Three posts hold the two brass plates of a small gauge movement apart, so 9,000 are needed a year. Each stands between 3 mm holes in the upper and lower plate, both 1.5 mm thick, and has to keep them 3.5 mm apart, because two gear arbors between them measure 3.4 mm over their shoulders and need 0.1 mm of end play. The lower plate must come off for service, by an M2 x 5 screw from below at each post, while the posts stay on the upper one; the teeth of the nearest gear wheel pass 2.7 mm from the post's axis.

The distance between the plates is the arbors' end play, so it should depend on one turned length. Each pillar has a body 3.5 mm long with a square shoulder at either end, and is turned complete from C360 brass bar.

The body is 4.5 mm in diameter. That gives each plate a shoulder 0.75 mm wide and leaves nearly 0.5 mm to the wheel's teeth.

The two ends differ because only one plate comes off. The upper end is 3.03 mm, a 0.03 mm press in its hole, with a lead, and 1.5 mm long, so it finishes flush with the plate. The lower spigot is 2.97 mm and slips into its hole, which locates the plate without force.

That spigot is 1.3 mm long in a 1.5 mm plate. If it reached through, the screw's head could land on the spigot and leave the plate loose.

The M2 thread runs right through the pillar, so there is no blind hole to tap, and the screw has 4.8 mm to hold in.

The part in FreeCAD (millimetres):

```python
"""Pillar."""

import FreeCAD as App
import Part
from FreeCAD import Vector

PRESS = 0.03
PLAY = 0.03
EDGE = 0.2
LEAD = 0.15
M2 = 2
PLATE_T = 1.5
PLATE_GAP = 3.5
PILLAR_D = 4.5
PILLAR_SPIGOT = 3
SPIGOT_H = 1.3


def turned(*corners):
    """A body of revolution about z, from the (diameter, z) corners of its section."""
    points = [Vector(d / 2, 0, z) for d, z in corners]
    section = Part.Face(Part.makePolygon(points + points[:1]))
    return section.revolve(Vector(0, 0, 0), Vector(0, 0, 1), 360)


top, slip = PLATE_GAP + PLATE_T, PILLAR_SPIGOT - PLAY
# The section starts and ends at the wall of the M2 bore
pillar = turned((M2, -SPIGOT_H), (slip - 2 * LEAD, -SPIGOT_H), (slip, LEAD - SPIGOT_H), (slip, 0), (PILLAR_D, 0), (PILLAR_D, PLATE_GAP),
                (PILLAR_SPIGOT + PRESS, PLATE_GAP), (PILLAR_SPIGOT + PRESS, top - EDGE), (PILLAR_SPIGOT + PRESS - EDGE, top), (M2, top))

result = pillar
Part.show(result)
```
